- Tube between a robot's roll drive and its wrist fork, with the wrist cables inside.
- Datum: wrist centre, x along the tube toward the drive.
- Drive end, x = 595: output with a Ø100 pilot, 8 long; eight M6 threads on Ø126, the first at 22.5°; a 6 mm pin hole at radius 60, below.
- Fork end, x = 282: Ø56 spigot, 12 long; eight M6 threads on Ø72, the first at 22.5°; a 6 mm pin head at radius 48, below.
- The drive's cable bore is Ø30.
- Zero of the drive: a ground blade drops into two slots in line, one on the tube and one on the drive's housing. The housing's is 3.175 wide, on the +y side (z is up), its floor 83 from the axis. The Ø162 reducer lies between them.
- Load: up to 580 Nm bending at the drive end, 100 Nm twist.
- Every gram loads the shoulder.
- Splash and grinding dust.
- 500 a year; no workpiece taller than 500 mm.

The tube must be stiff, light and hollow, and both flanges need screws that a key can reach. I sand-cast it in A356, T6 treated, on one core with 6 mm walls. At 313 mm long it stands on the mill.

It tapers from about 118 to 107 mm, then steps down to 96. The step is for access: the drive-end screws sit on Ø126, and their heads clear the narrow tube by 10 mm. Four ribs run from there to the 148 mm flange, between the screws. Without them the 96/84 section sees 580 Nm / 35,900 mm³ = 16 MPa.

The fork-end flange is inside, so the outside stays smooth. Its M6 screws and their driver pass through eight 13 mm holes in the root, in line with them. A Ø38 hole in the root passes the cables. Flats for the outer heads are cut from behind with a disc cutter. Neither flange has a groove for a seal, so sealant on both faces must keep splash and dust from the cables.

The part in FreeCAD (millimetres):

```python
"""Forearm."""

import FreeCAD as App
import Part
from FreeCAD import Vector
from math import cos, radians, sin, tan

FOREARM_LENGTH = 766
LEAD = 0.5  # lead-in chamfer
DRAFT = 1
STOCK = 3  # on cast faces that are machined
CLEARANCE = 6.6  # for M6
PIN, PIN_HEIGHT, SHANK, SHANK_LENGTH = 6, 4, 4, 5  # diamond pins: diameter and height of the head, diameter and length of the shank
PIN_LEAD = 0.3  # small, so that the pin's shoulder has a seat
POINT = 0.3  # a 118 degree drill's point, in diameters
MARK = 3.175
X = Vector(1, 0, 0)


def polar(radius, angle):
    return radius * cos(radians(angle)), radius * sin(radians(angle))


def circle(diameter, count, start=0):
    """The places on a pitch circle."""
    return tuple(polar(diameter / 2, start + 360 * k / count) for k in range(count))


def outline(points, y=0):
    """A wire through corners (x, z, r), which may be rounded."""
    turns = []
    for before, here, after in zip(points[-1:] + points[:-1], points, points[1:] + points[:1]):
        p, r = Vector(here[0], y, here[1]), here[2] if len(here) > 2 else 0
        if not r:
            turns.append((p, None, p))
            continue
        a = (Vector(before[0], y, before[1]) - p).normalize()
        b = (Vector(after[0], y, after[1]) - p).normalize()
        half = a.getAngle(b) / 2
        back = r / tan(half)
        turns.append((p + a * back, p + (a + b).normalize() * (r / sin(half) - r), p + b * back))
    edges = []
    for (start, middle, end), following in zip(turns, turns[1:] + turns[:1]):
        if middle is not None:
            edges.append(Part.Arc(start, middle, end).toShape())
        edges.append(Part.LineSegment(end, following[0]).toShape())
    return Part.Wire(edges)


def box(u0, u1, v0, v1, r=0):
    """The corners of a rectangle."""
    return [(u0, v0, r), (u1, v0, r), (u1, v1, r), (u0, v1, r)]


def turned(profile):
    """A body of revolution about x through corners (diameter, height)."""
    return Part.Face(outline([(h, d / 2, *r) for d, h, *r in profile])).revolve(Vector(), X, 360)


def cylinder(d, start, end, y=0, z=0):
    """A cylinder along x."""
    return Part.makeCylinder(d / 2, end - start, Vector(start, y, z), X)


def drilled(spots, d, mouth, end, above=0.01):
    """Drilled holes along x; above: how far the cut begins over the mouth."""
    way = 1 if mouth > end else -1
    cutter = turned([(0, mouth + way * above), (d, mouth + way * above), (d, end), (0, end - way * POINT * d)])
    return [cutter.translated(Vector(0, y, z)) for y, z in spots]


def reamed(spot, d, mouth, end, lead, above=0.01):
    """A reamed hole along x, with its pilot and a chamfer at the mouth."""
    way = 1 if mouth > end else -1
    pilot, floor = d - 0.2, end - way * 1.5
    cutter = turned([
        (0, mouth + way * above),
        (d + 2 * lead, mouth + way * above),
        (d, mouth - way * lead),
        (d, end),
        (pilot, end),
        (pilot, floor),
        (0, floor - way * POINT * pilot),
    ])
    return cutter.translated(Vector(0, *spot))


def bored(d, mouth, floor, above=0.01):
    """A round recess along x, with its lead-in."""
    out = 1 if mouth > floor else -1
    rim = d + 2 * LEAD
    return turned([(0, mouth + out * above), (rim, mouth + out * above), (rim, mouth), (d, mouth - out * LEAD), (d, floor), (0, floor)])


LINK_PILOT = 8
J4_RING = 162
J4_OUTPUT_PILOT = 100
J4_FACE = -171
J4_MARK_FLOOR, J4_MARK_TOP, J4_MARK_PAD = J4_RING / 2 + 2, J4_RING / 2 + 5, (19, 14)  # the zero slots of the roll drive, J4, lie in pads on the +y side, so that the setting blade passes over the reducer


def mark_pad(x, z):
    """The pad of a zero slot of the roll drive, from x toward the drive."""
    length, width = J4_MARK_PAD
    height = 16
    lean = height * tan(radians(DRAFT))
    foot = outline(box(x, x + length, z - width / 2, z + width / 2, 3), J4_MARK_TOP - height)
    top = outline(box(x + lean, x + length - lean, z - width / 2 + lean, z + width / 2 - lean, 3 - lean), J4_MARK_TOP)
    return Part.makeLoft([foot, top], True, True)


ROOT_FACE = FOREARM_LENGTH + J4_FACE
ROOT_FLANGE, ROOT_THICKNESS, TUBE_WALL, RIB_START = 148, 23, 6, 450
FORK_JOINT = 282  # tube and fork are two castings, so that each stands on the mill
TUBE = ((FORK_JOINT, 118), (313, 114), (365, 109), (440, 107))
TUBE_STEP, TUBE_ROOT = 456, 96  # where the ribs begin, the tube steps down to this diameter
FORK_SPIGOT = 56
TUBE_FLANGE = 13
FORK_SCREWS, FORK_HEAD = circle(72, 8, 22.5), FORK_JOINT + TUBE_FLANGE
FORK_DOWEL = (0, -48)
FORK_SCREW_SEAT = 84
DRIVER_HOLE = 13  # screws and driver go in through the root
FOREARM_SCREWS, FOREARM_HEAD = circle(126, 8, 22.5), ROOT_FACE - ROOT_THICKNESS + 1
BACK_FACE, BACK_FACE_AT, BACK_FACE_WIDTH = 50, circle(162, 8, 22.5), 6  # flats for the heads, cut from behind with a disc
J4_DOWEL = (0, -60)
ROOT_BORE = 38


def tube(wall, start, end):
    """The tube's body, with a smooth curve down to its step."""
    points = [Vector(x, 0, d / 2 - wall) for x, d in ((start, TUBE[0][1] + (FORK_JOINT - start) / 8), *TUBE[1:])]
    curve = Part.BSplineCurve()
    curve.interpolate(points)
    rest = Part.makePolygon([
        points[-1],
        Vector(TUBE_STEP, 0, TUBE_ROOT / 2 - wall),
        Vector(end, 0, TUBE_ROOT / 2 - wall),
        Vector(end, 0, 0),
        Vector(start, 0, 0),
        points[0],
    ])
    return Part.Face(Part.Wire([curve.toShape()] + rest.Edges)).revolve(Vector(), X, 360)


def forearm_body():
    front = ROOT_FACE - ROOT_THICKNESS
    flange = turned([
        (0, front - 8),
        (TUBE_ROOT - 1, front - 8),
        (TUBE_ROOT + 6, front - 2.5, 6),
        (ROOT_FLANGE, front - 0.5, 3),
        (ROOT_FLANGE, ROOT_FACE + 2),
        (0, ROOT_FACE + 2),
    ])
    start = RIB_START - 30
    section = Part.makePolygon([Vector(start, y, z) for y, z in ((-6.5, 44), (6.5, 44), (5, 76), (-5, 76), (-6.5, 44))])
    rib = Part.Face(section).extrude(X * (front + 4 - start))
    over = outline([(start - 1, 48), (front + 1, ROOT_FLANGE / 2 - 0.7), (front + 5, ROOT_FLANGE / 2 - 0.7), (front + 5, 80), (start - 1, 80)], -10)
    rib = rib.cut(Part.Face(over).extrude(Vector(0, 20, 0)))
    ribs = [rib.rotated(Vector(), X, a) for a in range(0, 360, 90)]
    pad = mark_pad(ROOT_FACE - J4_MARK_PAD[0] - 1, 0)
    return tube(0, FORK_JOINT - 6, front + 1).fuse([flange, *ribs, pad]).removeSplitter()


def forearm_room():
    start = FORK_HEAD + 2
    room = tube(TUBE_WALL, start, ROOT_FACE - 18)
    rim = [e for e in room.Edges if type(e.Curve) is Part.Circle and abs(e.CenterOfMass.x - start) < 0.01]
    return room.makeFillet(5, rim)


def make_forearm():
    part = forearm_body().common(Part.makeBox(ROOT_FACE - FORK_JOINT, 180, 180, Vector(FORK_JOINT, -90, -90)))
    cutters = [
        forearm_room(),
        cylinder(ROOT_BORE, ROOT_FACE - 19, ROOT_FACE + 1),
        bored(J4_OUTPUT_PILOT, ROOT_FACE, ROOT_FACE - LINK_PILOT),
        bored(FORK_SPIGOT, FORK_JOINT, FORK_HEAD + STOCK),
        *[cylinder(BACK_FACE, FOREARM_HEAD - BACK_FACE_WIDTH, FOREARM_HEAD, y, z) for y, z in BACK_FACE_AT],
        cylinder(FORK_SCREW_SEAT, FORK_HEAD, FORK_HEAD + BACK_FACE_WIDTH),
        *drilled(FOREARM_SCREWS, CLEARANCE, FOREARM_HEAD, ROOT_FACE + 0.5),
        reamed(J4_DOWEL, SHANK, ROOT_FACE, ROOT_FACE - SHANK_LENGTH - 0.5, PIN_LEAD),
        *drilled(FORK_SCREWS, CLEARANCE, FORK_HEAD, FORK_JOINT - 0.5),
        reamed(FORK_DOWEL, PIN, FORK_JOINT, FORK_JOINT + PIN_HEIGHT + 0.5, LEAD),
        *drilled(FORK_SCREWS, DRIVER_HOLE, ROOT_FACE - LINK_PILOT, ROOT_FACE - 19),
        # the zero slot
        Part.makeBox(J4_MARK_PAD[0] + 5, 2 * MARK, MARK, Vector(ROOT_FACE - J4_MARK_PAD[0] - 3, J4_MARK_FLOOR, -MARK / 2)),
    ]
    for cutter in cutters:
        part = part.cut(cutter)
    return part.removeSplitter()


result = make_forearm()
Part.show(result)
```
